- Body of a small air gripper: it guides two jaws and forms the piston's cylinder. 1,500 a year.
- Datum: centre of the gripper's base; X is jaw travel, Z up, sizes in mm.
- Jaws: undersides just above Z 24.3, core 7 wide, three ribs a side. Ribs: pitch 2.2, lowest centred at Z 25.7, root 1.4, height 1.7, flanks 15°. Open, they reach X ±24.25.
- Piston: 21.2 × 15.5, corners R5.35, with a seal ring; its top runs from Z 17.4 to 20.4.
- Rod bush: head 11.55 h7 × 2.5, top at Z 23.5; a 4.96 rod passes.
- Cover: shoulders at Z 9, middle 25 long up to Z 13.1; four M2 screws on 32 × 7. Its gasket seals the bore and four air ducts at X ±10.1, Y ±8.1. Two centring sleeves, 4.98 × 4, sit half in each part at X 16, Y −9 and X −16, Y 9.
- Wrist: four M3 screws on 32 × 18, from below.
- Top plate: Z 33, four M2 screws on 8 × 14.
- Front: two M3 air fittings; two 4 mm switches, 5 apart.
- Loads: 6.5 bar; 500 N lifting a jaw; 82 N of grip along X on each jaw's finger, at Z 84.

One block must hold pressure, guide steel jaws and stay light. I mill it from 7075-T6 bar and hard anodise it, so that seal and jaws run on a hard skin.

The guide runs from end to end, which lets a broach cut all its flanks at once. Each flank has 0.035 mm of play before coating, so the ribs share the 500 N.

The oval bore is 21.5 × 15.8 mm, 0.15 mm clear of the piston all round. Its mouth opens at 20° over 1.1 mm to let the seal in. The front swells by 1 mm for the switch grooves, which leaves 1.7 mm of wall to the running bore.

The bush seats in 11.5 H7 under a 0.8 mm ledge. Air and spring both push it onto that ledge.

The upper block is 50 mm long, to carry the open jaws. Below Z 18 it shortens to 38 mm, which still holds the M3 threads, 7.2 mm deep.

CAD program (build123d, mm):

```python
"""Housing."""

import math
from build123d import *

length, width, height = 50, 24, 33
block_length = 38
overhang_z = 18
leg_z = 9
upper_bevel, lower_bevel = (2.5, 1.2), (0.3, 0.3)  # upright corners, along x and y
top_chamfer = 0.4
edge_break = 0.2
lead_in = 0.3
recess_length, recess_z = 25.3, 13.2
swell, swell_flat, swell_foot = 1, 9.4, 19
sensor_d, sensor_throat, sensor_pitch, sensor_y, sensor_top = 4.2, 3.5, 5, -11.7, 29.8
mount_x, mount_y = 32, 18
mount_hole, mount_head = 2.6, 4.7
mount_head_depth = 9
mount_thread, mount_drill = 7.2, 8.2
cross_z = 20.1
cross_head_depth = 14
seat_d, seat_depth = 5, 2.1
seat_core, seat_core_depth = 4.8, 2.7  # room under the reamer
end_hole_pitch, end_hole_z = 15, 23.4
end_thread, end_drill = 4, 5
port_pitch, port_z, port_face = 22, 17.1, 7
port_thread, port_drill = 4, 4.9
duct_x, duct_y, duct_d = 10.1, 8.1, 1.4  # where the ducts pass the gasket
link_d, link_height, link_reach, link_drop = 8, 0.8, 2.4, 0.3  # slots from the ducts into the cylinder
plug_thread = 3.8
purge_x, purge_z = 10, 21.7
purge_y, purge_d = 2.5, 1.2  # where the purge air rises into the guide
floor_z = 24.3
jaw_width = 7
side_play = 0.06  # a side
rib_count, rib_first, rib_pitch = 3, 1.4, 2.2
rib_root, rib_height, rib_angle = 1.4, 1.7, 15
rib_play, rib_tip_play = 0.035, 0.15  # before anodising; the same on all twelve flanks, so that the ribs share the load
jaw_top = 9.7
bush_seat = 11.5
ledge, ledge_hole = 0.8, 5.2  # of the housing, over bush and seal
bore_length, bore_width, bore_radius, roof_z = 21.5, 15.8, 5.5, 20.4
bore_lead, bore_lead_angle = 1.1, 20
cover_screw_y = 7
cover_thread, cover_drill = 4.8, 5.6
plate_screw_x, plate_screw_y = 8, 14
plate_thread, plate_drill, plate_head_room = 5, 5.8, 3.3
label_x, label_z, label_length, label_height, label_thick = 15.2, 29.6, 9, 3.5, 0.2
PITCH = {2: 0.4, 2.5: 0.45, 3: 0.5}  # ISO metric coarse
point_angle = 140
bush_z = floor_z - ledge
arc_x, arc_y = bore_length / 2 - bore_radius, bore_width / 2 - bore_radius
bore_flare = bore_lead * math.tan(math.radians(bore_lead_angle))
swell_radius = (((swell_foot - swell_flat) / 2) ** 2 + swell**2) / (2 * swell)
rib_heights = [rib_first + k * rib_pitch for k in range(rib_count)]


def corners(x, y):
    return [(-x / 2, -y / 2), (x / 2, -y / 2), (x / 2, y / 2), (-x / 2, y / 2)]


def pair(pitch, y):
    return [(-pitch / 2, y), (pitch / 2, y)]


def link_centre(x, y, grow=0):
    """Middle of the slot that leads from the oval, larger by grow, toward the duct at x, y."""
    u, v = math.copysign(arc_x, x), math.copysign(arc_y, y)
    share = (bore_radius + grow + link_reach - link_d / 2) / math.hypot(x - u, y - v)
    return (u + (x - u) * share, v + (y - v) * share)


mounts = corners(mount_x, mount_y)
seats = mounts[1::2]
cover_screws = corners(mount_x, cover_screw_y)
plate_screws = corners(plate_screw_x, plate_screw_y)
sensors = pair(sensor_pitch, sensor_y)
ducts_open = [(duct_x, -duct_y), (duct_x, duct_y)]
ducts_close = [(-duct_x, -duct_y), (-duct_x, duct_y)]
purge_risers = [(-purge_x, -purge_y), (purge_x, purge_y)]
FRONT = Plane((0, -width / 2, 0), (1, 0, 0), (0, -1, 0))
BACK = Plane((0, width / 2, 0), (-1, 0, 0), (0, 1, 0))
ENDS = [Plane((s * length / 2, 0, 0), (0, s, 0), (s, 0, 0)) for s in (1, -1)]


def underside(z, x=0, y=0):
    return Plane((x, y, z), (1, 0, 0), (0, 0, -1))


def from_below(z, points):
    return [underside(z, x, y) for x, y in points]


def point_length(d):
    return d / 2 / math.tan(math.radians(point_angle / 2))


def hole(*steps, mouth=0, point=False):
    """A hole down from the origin: steps of (diameter, depth), a chamfer at the mouth, and the drill's point."""
    first, (last, depth) = steps[0][0], steps[-1]
    outline, level = [(0, 0), (first / 2 + mouth, 0)], mouth
    for d, deep in steps:
        outline += [(d / 2, -level), (d / 2, -deep)]
        level = deep
    outline.append((0, -depth - point * point_length(last)))
    with BuildPart() as tool:
        with BuildSketch(Plane.XZ):
            Polygon(*dict.fromkeys(outline), align=None)
        revolve(axis=Axis.Z)
    return tool.part


def tapped(d, thread, drill, mouth=edge_break):
    return hole((d, thread), (d - PITCH[d], drill), mouth=mouth, point=True)


def sleeve_seat():
    return hole((seat_d, seat_depth), (seat_core, seat_core_depth), mouth=edge_break)


def plan(long, bevel=None):
    """Outline of the body from above, with the swelling on its front."""
    x, y = long / 2, width / 2
    end = [(x - bevel[0], -y), (x, bevel[1] - y), (x, y - bevel[1]), (x - bevel[0], y)] if bevel else [(x, -y), (x, y)]
    with BuildSketch() as outline:
        with BuildLine():
            Line((0, -y - swell), (swell_flat / 2, -y - swell))
            RadiusArc((swell_flat / 2, -y - swell), (swell_foot / 2, -y), swell_radius)
            Polyline((swell_foot / 2, -y), *end, (0, y))
            mirror(about=Plane.YZ)
        make_face()
    return outline.sketch


def oval(grow=0):
    """Section of the cylinder, larger by grow on every side."""
    with BuildSketch() as section:
        RectangleRounded(bore_length + 2 * grow, bore_width + 2 * grow, bore_radius + grow)
    return section.sketch


def sensor_grooves():
    """Section of the two C-slots, with the flat lips at their throats."""
    with BuildSketch() as section:
        with Locations(*sensors):
            Circle(sensor_d / 2)
            Rectangle(sensor_throat, sensor_d, align=(Align.CENTER, Align.MAX))
    return section.sketch


def guide_outline(side, flank, tip, bottom, top):
    """Corners (y, height) of the ribbed section, with so much play at the sides, flanks and tips."""
    lean = math.radians(rib_angle)
    root, crest = jaw_width / 2 + side, jaw_width / 2 + rib_height + tip
    half = lambda y: rib_root / 2 + flank / math.cos(lean) - (y - jaw_width / 2) * math.tan(lean)
    right = [(root, bottom)]
    for z in rib_heights:
        right += [(root, z - half(root)), (crest, z - half(crest)), (crest, z + half(crest)), (root, z + half(root))]
    right.append((root, top))
    return right + [(-y, z) for y, z in reversed(right)]


with BuildPart() as housing:
    # Upper and lower block, and the recess for the cover
    extrude(Plane.XY.offset(overhang_z) * plan(length, upper_bevel), height - overhang_z, dir=(0, 0, 1))
    extrude(Plane.XY.offset(leg_z) * plan(block_length, lower_bevel), overhang_z - leg_z, dir=(0, 0, 1))
    with Locations((0, 0, recess_z)):
        Box(recess_length, 2 * width, recess_z, align=(Align.CENTER, Align.CENTER, Align.MAX), mode=Mode.SUBTRACT)
    chamfer(housing.edges().group_by(Axis.Z)[0], edge_break)

    # Chamfers of the long top edges; the front one runs on over the swelling
    with BuildSketch(Plane.YZ):
        edge, run = width / 2 - top_chamfer, top_chamfer + swell
        Polygon((edge, height), (edge + run, height - run), (edge + run, height), align=None)
        mirror(about=Plane.YZ)
    extrude(amount=length / 2, both=True, mode=Mode.SUBTRACT)

    # Guide
    with BuildSketch(Plane.YZ):
        with Locations((0, floor_z)):
            Polygon(*guide_outline(side_play, rib_play, rib_tip_play, 0, jaw_top), align=None)
    extrude(amount=length / 2, both=True, mode=Mode.SUBTRACT)

    # Cylinder with its lead-in, seat of the rod bush and hole for the rod
    extrude(Plane.XY.offset(recess_z) * oval(), roof_z - recess_z, mode=Mode.SUBTRACT)
    extrude(Plane.XY.offset(recess_z) * oval(bore_flare), bore_lead, taper=bore_lead_angle, mode=Mode.SUBTRACT)
    with Locations(underside(roof_z)):
        add(hole((bush_seat, bush_z - roof_z), mouth=lead_in), mode=Mode.SUBTRACT)
    with Locations((0, 0, floor_z)):
        add(hole((ledge_hole, ledge), mouth=lead_in), mode=Mode.SUBTRACT)

    # Sensor grooves, each with a round entry at its top
    extrude(sensor_grooves(), sensor_top, dir=(0, 0, 1), mode=Mode.SUBTRACT)
    with BuildPart(mode=Mode.PRIVATE) as entry:
        with BuildSketch(Plane.XZ):
            with BuildLine():
                Polyline((0, -sensor_d / 2), (0, sensor_d), (sensor_d / 2, sensor_d), (sensor_d / 2, 0))
                RadiusArc((sensor_d / 2, 0), (0, -sensor_d / 2), sensor_d / 2)
            make_face()
        revolve(axis=Axis.Z)
    with Locations(*[Plane((x, y, sensor_top), (0, 0, 1), (0, -1, 0)) for x, y in sensors]):
        add(entry.part, mode=Mode.SUBTRACT)

    # Mounting holes: upright, across, and in the end faces
    with Locations(*[(x, y, height) for x, y in mounts]):
        add(hole((mount_head, mount_head_depth), (mount_hole, height - leg_z - mount_thread), mouth=edge_break), mode=Mode.SUBTRACT)
    with Locations(*from_below(leg_z, mounts)):
        add(tapped(3, mount_thread, mount_drill), mode=Mode.SUBTRACT)
    with Locations(*from_below(leg_z, seats)):
        add(sleeve_seat(), mode=Mode.SUBTRACT)
    with Locations(FRONT), Locations(*pair(mount_x, cross_z)):
        add(hole((mount_head, cross_head_depth), (mount_hole, width), mouth=lead_in), mode=Mode.SUBTRACT)
    with Locations(BACK), Locations(*pair(mount_x, cross_z)):
        add(sleeve_seat(), mode=Mode.SUBTRACT)
    with Locations(*ENDS), Locations(*pair(end_hole_pitch, end_hole_z)):
        add(tapped(2.5, end_thread, end_drill), mode=Mode.SUBTRACT)

    # Threads for the top plate and the cover
    with Locations(*from_below(leg_z, cover_screws)):
        add(tapped(2, cover_thread, cover_drill), mode=Mode.SUBTRACT)
    with Locations(*[(x, y, height) for x, y in plate_screws]):
        add(tapped(2, plate_thread, plate_drill, mouth=(plate_head_room - 2) / 2), mode=Mode.SUBTRACT)

    # M3 working ports; they and the purge port are faced level with the front
    with BuildSketch(FRONT):
        with Locations(*pair(port_pitch, port_z)):
            Circle(port_face / 2)
        with Locations((-purge_x, purge_z)):
            Circle(1 + edge_break)
    extrude(amount=swell, mode=Mode.SUBTRACT)
    with Locations(FRONT), Locations(*pair(port_pitch, port_z)):
        add(tapped(3, port_thread, port_drill), mode=Mode.SUBTRACT)

    # M2 direct ports in the back, and the ducts: from the ports at +X down into the cover, from those at -X up to the roof
    with Locations(BACK), Locations(*pair(port_pitch, port_z)):
        add(tapped(2, plug_thread, port_drill), mode=Mode.SUBTRACT)
    with Locations(*from_below(recess_z, ducts_open)):
        add(hole((duct_d, port_z + duct_d / 2 - recess_z), point=True), mode=Mode.SUBTRACT)
    with Locations(*from_below(recess_z, ducts_close)):
        add(hole((duct_d, roof_z - 2 * link_drop - recess_z), point=True), mode=Mode.SUBTRACT)
    with BuildSketch(Plane.XY.offset(roof_z - link_drop)):
        with Locations(*[link_centre(*duct) for duct in ducts_close]):
            Circle(link_d / 2)
    extrude(amount=-link_height, mode=Mode.SUBTRACT)

    # Purge ports, which lead under the jaws
    with Locations(FRONT, BACK), Locations((-purge_x, purge_z)):
        add(tapped(2, plug_thread, port_drill), mode=Mode.SUBTRACT)
        add(hole((purge_d, width / 2 - purge_y + 1), point=True), mode=Mode.SUBTRACT)
    with Locations(*[(x, y, floor_z) for x, y in purge_risers]):
        add(hole((purge_d, floor_z - purge_z), point=True), mode=Mode.SUBTRACT)

    # Recesses for the labels
    with BuildSketch(FRONT):
        with Locations(*pair(2 * label_x, label_z)):
            SlotOverall(label_length, label_height)
    extrude(amount=-label_thick, mode=Mode.SUBTRACT)

result = housing.part
```
